This piece is the bed for a gear rack on an open frame 1,800 mm long. It bridges five cross members with level tops: three 70 mm wide at 0 and ±450 mm from the middle, and two 25 mm wide flush with the frame's ends.

Take the rack's pitch line as datum across. The rack's screws lie 23 mm behind it, its back face 35 mm. On the line of the screws, each of the three wide members has a 13.5 mm hole in the middle of its top, where a tap can run out. An oil tray fills the space in front, up to 7 mm behind the line. The rack is 1,080 mm long, centred 125 mm toward one end, with nine M8 screws at 125 mm. It stands 19.5 mm above the cross members, and its screws reach 15 mm below its foot.

The pinion pushes it lengthwise with 3.3 kN, 8.3 kN at peak, and sideways with 1.3 kN, 3.2 kN at peak. It must lie straight. The frame is too long for our mills but fits the grinder. Twenty a year.

Sideways stiffness between the cross members matters most, as any give there opens the tooth mesh. I lay a 40 × 20 mm flat bar of S235 on its wide side. Over a 450 mm bay with welded ends, and ignoring the rack's own stiffness, 1.3 kN bends it by about 0.03 mm, and the peak of 3.2 kN by about 0.07 mm.

The bar is sawn to the full 1,800 mm, although the rack is shorter, so that all five members share the push. Its front edge clears the oil tray by 1 mm.

After welding, the top is ground down by 0.5 mm to 19.5 mm. The 13 mm behind the rack's back face stay unground as a land for a welded strip, whose flank is ground with the seat and keeps the rack straight.

Nine M8 threads go right through. Two reamed 10 mm dowel holes, 875 mm apart in the same line, hold the rack at peak force.

CAD program (CadQuery, mm):

```python
"""Cross rack seat. The origin is in the middle of the bar's foot, 28 mm behind the rack's pitch line; +y points away from the pinion."""

import cadquery as cq

GRIND = 0.5  # comes off seats and running faces after welding and straightening; ground, as the long weldments are larger than mill and router
DOWEL = 10
SHORT_RACK = 1080
RACK_BACK = 35
RACK_HOLE_PITCH = 125
RACK_HOLE_Y = 23
RACK_SEAT, RACK_SEAT_Y = (40, 20 - GRIND), 28  # from the pitch line
CROSS_L = 1800
RACK3_Y = -125
ON = (True, True, False)


def seat_bar(length, width, t, shoulder):
    """A bar that is ground down to t, but for the land of its datum strip, between two values of y."""
    land = (
        cq.Workplane("XY", origin=(0, sum(shoulder) / 2, t))
        .box(length, shoulder[1] - shoulder[0], GRIND, centered=ON)
    )
    return cq.Workplane("XY").box(length, width, t, centered=ON).union(land)


def rack_holes(length, y, x=0):
    count = length // RACK_HOLE_PITCH + 1
    return [(x + RACK_HOLE_PITCH * (k - (count - 1) / 2), y) for k in range(count)]


def rack_pins(length, y, x=0):
    return [(x + side * (length // RACK_HOLE_PITCH - 1) * RACK_HOLE_PITCH / 2, y) for side in (-1, 1)]


RACK_SHOULDER = (RACK_BACK - RACK_SEAT_Y, RACK_SEAT[0] / 2)
length = CROSS_L
rack = SHORT_RACK
x = -RACK3_Y

seat = (
    seat_bar(length, *RACK_SEAT, RACK_SHOULDER)
    .pushPoints(rack_holes(rack, RACK_HOLE_Y - RACK_SEAT_Y, x))
    .circle(8 / 2)
    .cutBlind(RACK_SEAT[1])
    .pushPoints(rack_pins(rack, RACK_HOLE_Y - RACK_SEAT_Y, x))
    .circle(DOWEL / 2)
    .cutBlind(RACK_SEAT[1])
)

result = seat
```
